Twenty-four upright drive carriers slide into the front of a server between a floor and a roof. One plate should serve as both, turned over about its front-to-back axis. x is from the middle, y back from the rack's face, heights from the plate's inner face.
- Carriers: 15.9 wide, pitch 17.2, three groups of eight centred at x = -140, 0 and 140. They stop against the plate's front edge at y = 7.
- Lever heels, 3 wide, y = 11 to 14, rise 1.5 into the roof, 4.75 left of each carrier's middle seen from the front. They must lock the carrier.
- Side walls 432.6 apart, with 3 mm rivets at y = 45 and 105, height 9. The front frame's flanges line them up to y = 30.
- Backplane: front face at y = 125, M3 screws at x = ±70 and ±190, height 5.6.
- Two dividers at x = ±70 with 7 x 1 tongues at y = 14 and 113.
- Drives weigh about 60 N in all.
- 6,000 a year.

Guides are the bulk of the work: 27 lines with two tabs each. Loose rails would mean dozens of pieces, so the 54 tabs are lanced from the plate itself, 28 mm long and 4 mm high. They leave 16.2 mm between them, 0.3 mm more than a carrier. At 6,000 a year that many cuts call for a progressive die, in 1 mm galvanised steel.

Side flanges 16 mm high take the rivets. They start at y = 32, behind the frame's flanges. A rear flange, bent afterwards on the brake, carries tapped collars for the backplane and stiffens the long span.

The heel slots are 4 mm wide and start at y = 10.6, so a locked carrier can creep only 0.4 mm. They are cut 4.75 mm to the right of each bay, which becomes left when the plate is turned over as the roof. In the floor they stay empty, the price of a single part.

CAD program (FreeCAD, mm):

```python
"""Cage plate. Floor of the cage and, turned over, its roof."""

import FreeCAD as App
import Part
from FreeCAD import Vector

WIDTH = 437
T = 1
THICK = 1.2
BEND_R = 1.2
OUT = WIDTH / 2 - T  # outside of the server's side walls
IN = OUT - THICK
FRAME_SIDE = 30
GROUP_XS = (-140, 0, 140)  # middles of the three groups of eight carriers
BAY_PITCH = 17.2
CARRIER_W = 15.9
BAY_XS = [group + BAY_PITCH * (k - 3.5) for group in GROUP_XS for k in range(8)]
GUIDE_YS, GUIDE_W, GUIDE_L = (38, 92), 28, 4.5
CAGE_Y = (7, 125)
CAGE_RIVETS, BACKPLANE_SCREWS = [(45, 9), (105, 9)], [(x, 5.6) for x in (-190, -70, 70, 190)]  # from the plate's face
DIVIDER_XS, DIVIDER_TAB_YS, TONGUE = (-70, 70), (14, 113), 7
BEZEL_WALL = 1.5
LEVER_FIN = 3
HEEL_Y = (11, 14)
THREAD = 3
COLLAR_H = 1.1  # with the sheet, 3.5 to 4.5 turns of thread


def span(middle, size):
    return middle - size / 2, middle + size / 2


def block(x, y, z):
    """A box between two x, two y and two z."""
    return Part.makeBox(x[1] - x[0], y[1] - y[0], z[1] - z[0], Vector(x[0], y[0], z[0]))


def bottom_edges(solid):
    return [e for e in solid.Edges if e.CenterOfMass.z < solid.BoundBox.ZMin + 0.01]


def round_sides(solid, radius):
    """Fillet the two bottom edges that run along y."""
    return solid.makeFillet(radius, [e for e in bottom_edges(solid) if abs(e.CenterOfMass.x) > 1])


def round_rear(solid, radius):
    """Fillet the bottom edge at the rear."""
    return solid.makeFillet(radius, [max(bottom_edges(solid), key=lambda e: e.CenterOfMass.y)])


def cage_guides():
    """A tab on both sides of each bay; each is lanced out of the floor of its own group."""
    return [(group + BAY_PITCH * k, y, 1 if k > 0 else -1)
            for group in GROUP_XS for k in range(-4, 5) for y in GUIDE_YS]


def heel_slots():
    x = CARRIER_W / 2 - BEZEL_WALL - 0.2 - LEVER_FIN / 2
    y = (HEEL_Y[0] - 0.4 + HEEL_Y[1] + 1.5) / 2
    return [(bay + x, y) for bay in BAY_XS]


front, rear = CAGE_Y
floor_x = span(0, 2 * IN - 7)
floor_z = (-T, 0)

# floor with its two side walls
tub_y = (FRAME_SIDE + 2, rear - 3.5)
tub = round_sides(block(span(0, 2 * IN), tub_y, (-T, 16)), BEND_R + T).cut(
    round_sides(block(span(0, 2 * (IN - T)), tub_y, (0, 16)), BEND_R)
)

# rear wall
lip = round_rear(block(floor_x, (rear - 6, rear), (-T, 9.3)), BEND_R + T).cut(
    round_rear(block(floor_x, (rear - 6, rear - T), (0, 9.3)), BEND_R)
)

plate = tub.fuse(block(floor_x, (front, FRAME_SIDE + 2), floor_z)).fuse(lip).removeSplitter()

# slots for the lever heels and the divider tongues
slots = [
    block(span(x, LEVER_FIN + 1), span(y, HEEL_Y[1] + 1.5 - (HEEL_Y[0] - 0.4)), floor_z)
    for x, y in heel_slots()
]
slots += [
    block(span(x, T + 0.2), span(y, TONGUE + 0.3), floor_z)
    for x in DIVIDER_XS for y in DIVIDER_TAB_YS
]
plate = plate.cut(slots)

# guides: tabs cut on three sides, each turned up about its root
plate = plate.cut([
    block(span(x - way * GUIDE_L / 2, GUIDE_L), span(y, GUIDE_W), floor_z)
    for x, y, way in cage_guides()
])
plate = plate.multiFuse([
    block(span(x, T), span(y, GUIDE_W), (-T / 2, GUIDE_L - T / 2))
    for x, y, way in cage_guides()
])

# rivet holes through both side walls
plate = plate.cut([
    Part.makeCylinder(3.1 / 2, 2 * OUT, Vector(-OUT, y, z), Vector(1, 0, 0))
    for y, z in CAGE_RIVETS
])

# extruded and tapped holes
plate = plate.multiFuse([
    Part.makeCylinder((THREAD + T) / 2, COLLAR_H, Vector(x, rear - T, z), Vector(0, -1, 0))
    for x, z in BACKPLANE_SCREWS
])
plate = plate.cut([
    Part.makeCylinder(THREAD / 2, 2 * 1.5, Vector(x, rear - T + 1.5, z), Vector(0, -1, 0))
    for x, z in BACKPLANE_SCREWS
])

result = plate.removeSplitter()
Part.show(result)
```
